Job: centre a drone's direct-drive rotor and hold it down against its thrust. Heights are in mm from the lower face of the lower bearing, upward.

- Two ball bearings with 6 mm bore, at 0 to 5 and 16 to 21. Their inner rings turn with the shaft.
- Rotor bell: 6.00 mm bore from 21.5 to 29.5, with an M3 set screw from the side at 26.5. It must not slip or lift.
- Propeller hub: rests on the bell at 29.5 and is centred by a 4 mm bore.
- Thrust is 42 N upward. It must pass into the lower bearing's inner ring from below, through a 0.5 mm shim.
- Motor torque goes from the bell straight to the propeller, not through the shaft.
- Up to 5,000 rpm, outdoors, in dew.
- The upper bearing goes on from below the bell, and the lower one follows.
- 400 a year.

Both bearings go on from below, so the lower 24.5 mm is one plain 6 mm journal. Below the shim a groove, 5 mm in diameter and 0.75 mm wide, takes an E-clip. The open clip covers about 6 mm² of the groove's shoulder, so the thrust bears there with about 7 MPa.

Inside the bell the diameter grows to 6.03 mm, a press fit in the 6.00 mm bore. A short taper joins the two diameters. At the set screw a groove, 5.4 mm in diameter and 3 mm wide, lets the screw lock the bell lengthwise and keeps its burr below the fit.

The top steps down to a 3.94 mm pilot that stands 4 mm above the bell and centres the propeller. Its shoulder lies 0.2 mm below the bell's face, so the propeller seats on the bell and not on the shaft.

Stainless 420 resists dew and can be hardened. The shaft is turned with stock left on, hardened and then ground, because the bearing rings need a close, true journal.

CAD program (CadQuery, mm):

```python
"""Shaft. Its z = 0 lies 9 mm below the lower face of the lower bearing."""

import cadquery as cq

BASE_WEB = 9
BEARING_BORE = 6
BELL_WEB = 30.5
PROP_SEAT = 38.5
GRUB_Z = 35.5
SHIM, CLIP_GROOVE, CLIP_THICK, SHAFT_FOOT, SHAFT_TIGHT, GRUB_GROOVE, PILOT_D, PILOT_LONG = 0.5, 5, 0.7, 6, 0.03, 5.4, 4, 4  # groove for DIN 6799 - 5; the lower shim is picked to leave 0.05 of end play

LEAD_IN = 0.3
PILOT_R = PILOT_D / 2 - 0.03
CLIP_Z = BASE_WEB - SHIM - CLIP_THICK
SHAFT_SHOULDER, SHAFT_TOP = PROP_SEAT - 0.2, PROP_SEAT + PILOT_LONG

r, tight, pilot = BEARING_BORE / 2, (BEARING_BORE + SHAFT_TIGHT) / 2, PILOT_R
shaft = (
    cq.Workplane("XZ")
    .polyline([
        (0, SHAFT_FOOT), (r - LEAD_IN, SHAFT_FOOT), (r, SHAFT_FOOT + LEAD_IN), (r, CLIP_Z - 0.05), (CLIP_GROOVE / 2, CLIP_Z - 0.05), (CLIP_GROOVE / 2, CLIP_Z + CLIP_THICK),
        (r, CLIP_Z + CLIP_THICK), (r, BELL_WEB), (tight, BELL_WEB + LEAD_IN), (tight, GRUB_Z - 1.5), (GRUB_GROOVE / 2, GRUB_Z - 1.5), (GRUB_GROOVE / 2, GRUB_Z + 1.5),
        (tight, GRUB_Z + 1.5), (tight, SHAFT_SHOULDER), (pilot, SHAFT_SHOULDER), (pilot, SHAFT_TOP - LEAD_IN), (pilot - LEAD_IN, SHAFT_TOP), (0, SHAFT_TOP)])
    .close()
    .revolve(360, (0, 0), (0, 1))
)

result = shaft
```
